- This is the pressure tube of a slim lifting cylinder beside a forklift mast; each truck has two.
- A 25 mm plunger moves 1,500 mm inside it. A bronze guide on the plunger's lower end slides in the bore. Stops on the mast end the stroke; the guide is the reserve stop, which meets the head 63 mm further on, so it needs a shoulder about 5 mm wide all round the plunger.
- Foot and head are turned to suit the tube. Their seats are 1,653 mm apart.
- Two steadies with 46.5 mm holes hold it upright.
- Oil pressure is 21 MPa at the relief valve, reached whenever the mast is driven against its stops.
- Our lathe takes 750 mm.
- Dry hall, 5 to 35 °C. Quantity: 80 a year.

At 1,653 mm this piece is more than twice what the lathe takes, so the bore has to come finished. I use honed cylinder tube in S355, sawn square to length, with no other machining.

The bore is 35 mm: the 25 mm plunger plus the 5 mm shoulder all round. A 5 mm wall makes the outside 45 mm, which passes the 46.5 mm steadies.

At 21 MPa the stress at the bore is 21 × (22.5² + 17.5²) / (22.5² - 17.5²) = 85 MPa, a quarter of yield. With the mast on its stops, only the pressure on the ring round the plunger pulls the tube lengthwise, with 9.9 kN. If the guide ever meets the head, it is the pressure over the whole bore, 20.2 kN. Over 628 mm² that is 32 MPa.

Both ends stay plain. Foot and collar are welded on, so no thread thins the wall.

The part in build123d (millimetres):

```python
"""Side cylinder barrel."""

import math
from build123d import *

Z = Vector(0, 0, 1)
CLEAR = {3: 3.4, 4: 4.5, 5: 5.5, 6: 6.6, 8: 9, 10: 11, 12: 13.5, 16: 17.5}  # ISO 273 medium
FOOT_Z = 85
MAIN_STROKE = 1500
HOOP_Z = 1905
ROD_CAP_T = 10


def outline(points):
    """A closed sketch through corners (u, v) or (u, v, radius)."""
    corners, path = [Vector(p[0], p[1]) for p in points], []
    for k, (corner, p) in enumerate(zip(corners, points)):
        if len(p) < 3 or not p[2]:
            path.append((corner,))
            continue
        a, b = (corners[k - 1] - corner).normalized(), (corners[(k + 1) % len(corners)] - corner).normalized()
        half = math.radians(a.get_angle(b)) / 2
        path.append((corner + a * (p[2] / math.tan(half)), corner + (a + b).normalized() * (p[2] / math.sin(half) - p[2]), corner + b * (p[2] / math.tan(half))))
    edges = []
    for here, after in zip(path, path[1:] + path[:1]):
        edges += [Edge.make_three_point_arc(*here)] if len(here) > 1 else []
        edges += [Edge.make_line(here[-1], after[0])] if (after[0] - here[-1]).length > 1e-6 else []
    return Face(Wire(edges))


def rect(u0, u1, v0, v1, r=0):
    return [(u0, v0, r), (u1, v0, r), (u1, v1, r), (u0, v1, r)]


def spun(profile, at=(0, 0, 0), along=Z, mode=Mode.ADD):
    """Revolves a half section (r, z) about an axis."""
    revolve(Plane(at, z_dir=along) * (Plane.XZ * outline(profile)), Axis(at, along), mode=mode)


CAP = {4: (7, 3), 5: (8.5, 4), 6: (10, 5), 8: (13, 6), 10: (16, 8), 12: (18, 10)}  # ISO 4762: head, key
GUIDE_SOCKET = 8
GUIDE_RECESS = 2  # the guide lands on its rim, so that oil still reaches the plunger's whole area
COLLAR_H, GLAND_L, GLAND_THREAD_Z, ROD_SEAL_H = 49, 36.5, -14, 7
GLAND_LAND, GLAND_GROOVE, BACK_UP_T = 4, 5.5, 1.3  # ISO 3601-2 groove for an O-ring and, on its dry side, a back-up ring; the gap behind them is 0.05
SIDE_LEAD_IN = (0.25, 1)  # too long for lathe and mill: a ground edge, and the seals go on over a fitting cone screwed into the rod


class Ram:
    """A plunger cylinder: welded foot, barrel and collar, screwed gland over a stop tube, bronze guide spigoted on the plunger. Inside.

    The foot's bevel takes the seam, which is dressed flush.
    """

    def __init__(self, rod, tube, wall, head, thread, screw, foot_z, foot_h, top, stroke, rod_top, lead_in):
        self.rod, self.tube, self.wall, self.thread, self.screw, self.foot_z, self.foot_h = rod, tube, wall, thread, screw, foot_z, foot_h
        bore, r, t = tube / 2 - wall, rod / 2, thread / 2
        self.barrel_z, self.collar_z, self.gland_z = foot_z + foot_h, top - 15 - COLLAR_H, top - 15
        self.guide_z, self.guide_h = self.barrel_z + 10, 40
        self.rod_z = self.guide_z + self.guide_h - GUIDE_SOCKET
        self.rod_l = rod_top - self.rod_z
        sleeve = min(self.collar_z - self.guide_z - self.guide_h - stroke, 40)
        self.foot = ((0, 0), (tube / 2 - 1, 0), (tube / 2, 1), (tube / 2, foot_h - 5), (bore + 1, foot_h), (bore - 0.15, foot_h), (bore - 0.15, foot_h + 9), (bore - 1.15, foot_h + 10), (0, foot_h + 10))
        self.collar = ((tube / 2 + 0.6, -8), (head / 2 - 1, -8), (head / 2, -7), (head / 2, COLLAR_H), (t + 1.3, COLLAR_H), (t + 0.5, COLLAR_H - 2), (t + 0.5, 36), (t, 36), (t, 18), (t + 0.5, 18), (t + 0.5, 8),
                       (bore + 0.1, 8), (bore + 0.1, 0), (tube / 2 + 0.15, 0), (tube / 2 + 0.15, -7.5))
        self.stop_tube = ((r + 1, -sleeve), (bore - 1.15, -sleeve), (bore - 0.15, 1 - sleeve), (bore - 0.15, 8), (t - 1.5, 8), (t - 1.5, 12.4), (r + 1, 12.4))
        floor, land, low = t - 1.9, t + 0.45, -GLAND_LAND - GLAND_GROOVE
        self.gland = ((r + 4, -GLAND_L), (t - 1.5, -GLAND_L), (t, 1.5 - GLAND_L), (t, GLAND_THREAD_Z), (floor, GLAND_THREAD_Z), (floor, low - 2), (land, low - 2), (land, low), (floor, low), (floor, -GLAND_LAND),
                      (land, -GLAND_LAND), (land, 0), (head / 2, 0), (head / 2, 14), (head / 2 - 1, 15), (r + 4, 15), (r + 4, 9), (r + 0.05, 9), (r + 0.05, ROD_SEAL_H - GLAND_L), (r + 4, ROD_SEAL_H - GLAND_L))
        self.back_up = (2 * floor, thread + 1, BACK_UP_T)
        sink = CAP[screw][0] / 2 + 1
        high, seat = self.guide_h, self.guide_h - GUIDE_SOCKET
        self.guide = ((r, 0), (bore - 1.15, 0), (bore - 0.15, 1), (bore - 0.15, high - 0.5), (bore - 0.65, high), (r + 0.42, high), (r + 0.02, high - 0.4), (r + 0.02, seat),
                      (CLEAR[screw] / 2, seat), (CLEAR[screw] / 2, 16), (sink, 16), (sink, GUIDE_RECESS), (r, GUIDE_RECESS))
        self.plunger = ((0, 0), (r, 0), (r, self.rod_l - lead_in[1]), (r - lead_in[0], self.rod_l), (0, self.rod_l))
        self.head, self.guide_d, self.spanner = head, 2 * bore - 0.3, (head + rod + 8) / 2


SIDE = Ram(25, 45, 5, 52, 42, 10, FOOT_Z, 58, 1860, MAIN_STROKE, HOOP_Z - ROD_CAP_T, SIDE_LEAD_IN)
c = SIDE

with BuildPart() as p:
    spun(rect(c.tube / 2 - c.wall, c.tube / 2, 0, c.collar_z - c.barrel_z))

result = p.part
```
